Inside a bicycle freehub, three pawls sit with their heels at 0, 120 and 240 degrees, and one spring must keep all three tips raised. It lies in a groove 1.1 mm wide round the steel core, whose floor is at 10.3 mm radius, and bears on a sloping ledge just behind each pawl's pivot. The ledge's top stands at 10.9 mm radius while the tip is raised, and at 11.2 mm when it is folded. Ratchet teeth pass at 12.4 mm radius. A radial hole of 2.5 mm at 70 degrees is there to stop the spring creeping round; a bolt of 7.5 mm radius turns up at its bottom. Each pawl swings by 14 degrees at every tooth while the rider coasts, so the spring flexes constantly, in grease. The yearly need is 200,000.

One open ring can press on all three ledges, so I bend it from 0.6 mm spring wire in a single operation. It is bent to 340 degrees at 10.35 mm radius, and the raised pawls spread it to about 315 degrees, at 11.2 mm radius on their ledges. Its inside then runs at 10.9 mm there and dips to about 10.45 mm at its ends, still 0.15 mm above the groove's floor, so its force goes into the pawls and not into the core. Its outside, at up to 11.6 mm, lies 0.8 mm clear of the ratchet; the folding pawls lift it to about 11.9 mm, which still leaves 0.5 mm. The gap must never drift onto a pawl, which would lose its spring. So one end turns inward through a 1.3 mm bend into a straight 1.2 mm tang, which drops into the radial hole. The tang then ends 8.2 mm from the axis and cannot touch the bolt.

Bent to 320 degrees at 11 mm radius, the ring would be too slack: the raised pawls would stretch it by only 0.2 mm in radius, so it would press on each with about 0.2 N, and the spread of bending could take even that. Wound 20 degrees tighter, the same length of wire is stretched by over 0.8 mm, and it presses on each with about 1 N.

CAD program (OpenSCAD, mm):

```openscad
// Pawl spring, drawn free, as bent; the pawls spread it when it is fitted.
//
// The ring starts at 0 degrees here; in the freehub it is turned by 73.4 degrees,
// which brings the tang into its hole at 70 degrees.

$fn = 96;

RING_WIRE = 0.6;
RING_R = 10.35;  // tighter than it lies when fitted, so that it presses on the pawls
RING_ARC = 340;
TANG_L = 1.2;
TANG_R = 1.3;
TANG_TIP = [RING_R - TANG_R - TANG_L, -TANG_R, 0];

eps = 0.01;
eps_angle = 0.5;  // overlap of the bend with the ring

module wire() {
    circle(d = RING_WIRE, $fn = 48);
}

module wire_arc(r, angle) {
    rotate_extrude(angle = angle)
        translate([r, 0])
            wire();
}

union() {
    // tang
    translate(TANG_TIP)
        rotate([0, 90, 0])
            linear_extrude(height = TANG_L + eps)
                wire();

    // bend from the tang into the ring
    translate([RING_R - TANG_R, 0, 0])
        rotate([0, 0, -90])
            wire_arc(TANG_R, 90 + eps_angle);

    // ring
    wire_arc(RING_R, RING_ARC, $fn = 180);
}
```
